Cooling water enters and leaves a shaft seal through two identical fittings, at up to 4 l/min and 3 bar. Each screws into a G3/8 port through a 10.5 mm wall, with a 22 mm spot face 1 mm deep, and seals on a copper washer, 17 x 21 x 1.5 mm. At the outer end it takes a hose with a G3/8 nut. Distances from the washer's outer face: the seal's flange reaches 34.5 mm outward, with its top at least 15 mm below the port's axis and stud nuts 27 mm to either side, so the hose nut should be turned beyond its rim. Production is 400 a year.

Hoses are changed with a spanner, so the outer thread should lie clear of the flange. The shank carries it out to 39 mm, 4.5 mm past the rim, and 12 mm of thread follows.

The fitting is turned from 304 round bar, which doesn't rust in water, and the hexagon is milled. A full round shoulder, 22 mm across and 2 mm thick, covers the 21 mm washer. Above it, 19 mm across flats fits within the same bar.

The stud is 10 mm long and, with the washer under it, ends inside the wall. A relief behind its thread lets the shoulder seat fully. The 10 mm bore passes 4 l/min at 0.85 m/s and leaves a 2.4 mm wall at the relief.

The part in CadQuery (millimetres):

```python
"""Water nipple."""

import math

import cadquery as cq

EDGE = 1
G38 = 16.66
STUD_L, RELIEF_W, RELIEF_H = 10, 2.15, 0.9
NIPPLE_AF, NIPPLE_HEX, NIPPLE_D, NIPPLE_L, NIPPLE_BORE, NIPPLE_THREAD = 19, 9, 17.2, 51, 10, 12
NIPPLE_COLLAR, NIPPLE_COLLAR_T = 22, 2  # sealing shoulder to DIN 3852-2

neck = G38 - 2 * RELIEF_H
root = NIPPLE_L - NIPPLE_THREAD

# Half section about z
profile = [
    (NIPPLE_BORE / 2, -STUD_L),
    (G38 / 2 - EDGE, -STUD_L),
    (G38 / 2, -STUD_L + EDGE),
    (G38 / 2, -RELIEF_W),
    (neck / 2, -RELIEF_W),
    (neck / 2, 0),
    (NIPPLE_COLLAR / 2, 0),
    (NIPPLE_COLLAR / 2, NIPPLE_HEX - EDGE),
    (NIPPLE_COLLAR / 2 - EDGE, NIPPLE_HEX),
    (NIPPLE_D / 2, NIPPLE_HEX),
    (NIPPLE_D / 2, root - 1),
    (G38 / 2, root),
    (G38 / 2, NIPPLE_L - EDGE),
    (G38 / 2 - EDGE, NIPPLE_L),
    (NIPPLE_BORE / 2, NIPPLE_L),
]
nipple = cq.Workplane("XZ").polyline(profile).close().revolve(360, (0, 0), (0, 1))

# Hexagon above the collar
hex_cutter = (
    cq.Workplane("XY")
    .workplane(offset=NIPPLE_COLLAR_T)
    .circle(NIPPLE_COLLAR)
    .polygon(6, NIPPLE_AF / math.cos(math.pi / 6))
    .extrude(NIPPLE_HEX)
)

result = nipple.cut(hex_cutter)
```
